- Common earth conductor of a switchgear row made of two 900 mm panels; the station's earth is bolted to its right end.
- Datum: x from the row's left side, y back from its front, z from the floor.
- It lies on steel flanges at z = 95, centred on y = 185.
- M12 bolts for frames, earthing switches and cable screens: x = 200, 315, 525, 735 and 840, and the same again 900 further right.
- Station terminal, outside the row's end at x = 1800: a standard 40 mm bar end with M12 bolts at x = 1820 and 1860.
- It passes two sheet walls through slots 44 wide and 9 high.
- The panels travel apart and are joined on site, after which the bar is pushed in from the left.
- It must carry a fault of 20 kA until that is cleared.
- Indoors; 200 a year.

An earth path is best without joints, so one bar runs through both panels to the station's terminal. It is pushed in once they stand together, and so it has to be straight and smooth.

I take drawn copper flat, sawn to 1700 mm and drilled. The terminal sets the width at 40 mm. With 5 mm of thickness the section is 200 mm², and 20 kA gives 20,000 / 200 = 100 A/mm². That warms copper by roughly 50 K for each second of fault, and more at the holes, where about 130 mm² remain; this is to be tested. The bar also keeps 2 mm of play all round in the slots.

Twelve holes of 13.5 mm take the M12 bolts. Each end reaches 20 mm past its last hole, so the right end stands 80 mm out of the row. The copper stays unpainted and is tinned at the joints, as it is bolted to metal at so many places.

The part in FreeCAD (millimetres):

```python
"""Main earth bar. Origin: on its underside, in the middle of the first hole, which is x = 200, y = 185, z = 95 in the row; the axes point the same way."""

import FreeCAD as App
import Part
from FreeCAD import Vector

PANELS = (0, 1)
WIDTH = 900
PHASE_MID, PHASE_PITCH = 525, 210
PHASE_STEPS = (-PHASE_PITCH, 0, PHASE_PITCH)
PHASE_X = [PHASE_MID + step for step in PHASE_STEPS]
BAR_EDGE = 2
BAR_HOLE, BAR_END, BAR_HOLE_PITCH = 13.5, 20, 40  # bar end 40, DIN 43673
EARTH_WIDE = 40
EARTH_THICK = 5
EARTH_BOLT_X = (200, 840)
EARTH_TERMINAL = 80  # the bar stands so far out of the right end for the station's earth: bar end 40, DIN 43673
THROUGH = 2500


def holes(d, at):
    """Cylinders along z through the whole part; at holds the x and y of each."""
    return [Part.makeCylinder(d / 2, 2 * THROUGH, Vector(x, y, -THROUGH)) for x, y in at]


EARTH_TERMINAL_X = [len(PANELS) * WIDTH + EARTH_TERMINAL - BAR_END - k * BAR_HOLE_PITCH for k in range(2)]
MAIN_EARTH_HOLES = [x + k * WIDTH for k in PANELS for x in (*EARTH_BOLT_X, *PHASE_X)] + EARTH_TERMINAL_X
places = MAIN_EARTH_HOLES

length = max(places) - places[0] + 2 * BAR_END
part = Part.makeBox(length, EARTH_WIDE, EARTH_THICK, Vector(-BAR_END, -EARTH_WIDE / 2, 0))
long_edges = [e for e in part.Edges if e.Length > EARTH_WIDE + 1]
part = part.makeFillet(BAR_EDGE, long_edges)
part = part.cut(holes(BAR_HOLE, [(x - places[0], 0) for x in places]))

result = part
Part.show(result)
```
